Below the lowest burner of an upright gas grill, the reflector wall has an opening that must be closed against heat and splashing fat. The opening lies between two upright 1 mm stainless cheeks whose edges are 204 mm apart; each offers a flat land 27 mm wide at its rear face for fixing. From the cheeks' bottom edge, the burner's frame begins 92 mm up, and it has to come out to the rear without touching this part. The part carries no load, but sees radiant heat on its face and is wiped daily. Production is 1,500 a year.

With no load to carry, this is a sheet job: 0.8 mm stainless 304, laser cut and bent once on the brake. I make it 248 mm wide, so that it laps each cheek by 22 mm. That leaves room for spot welds, which put little heat into thin sheet and leave no screw heads to clean round.

It is 91 mm high, which leaves about 1 mm below the burner's frame: the burner can be drawn out, and little fat gets through.

The bottom edge hangs free between the cheeks, so I fold it back by 14 mm. The lip stiffens that edge against waving in the heat, and points to the rear, where it can't catch a cloth. The inside bend radius is 1 mm.

The model, in FreeCAD:

```python
"""Apron, below the lowest burner."""

import math

import FreeCAD as App
import Part
from FreeCAD import Vector

THIN = 0.8
BEND_R = 1
CASE_Z = 134
LIP = 14
FIRST_BURNER = 304
BURNER_W = 248
PAN_DOWN = 76
FRAME_DOWN = PAN_DOWN + BEND_R

APRON_H = FIRST_BURNER - FRAME_DOWN - 2 - CASE_Z
height = APRON_H
outer = BEND_R + THIN


def point(y, z):
    return Vector(-BURNER_W / 2, y, z)


def bend(start, end, radius):
    middle = outer - radius * math.sqrt(0.5)
    return Part.Arc(start, point(middle, middle), end).toShape()


outside = Part.makePolygon([point(THIN, height), point(0, height), point(0, outer)])
lip = Part.makePolygon(
    [point(outer, 0), point(LIP, 0), point(LIP, THIN), point(outer, THIN)]
)
inside = Part.makeLine(point(THIN, outer), point(THIN, height))

profile = Part.Wire(
    outside.Edges
    + [bend(point(0, outer), point(outer, 0), outer)]
    + lip.Edges
    + [bend(point(outer, THIN), point(THIN, outer), BEND_R)]
    + [inside]
)

result = Part.Face(profile).extrude(Vector(BURNER_W, 0, 0))
Part.show(result)
```
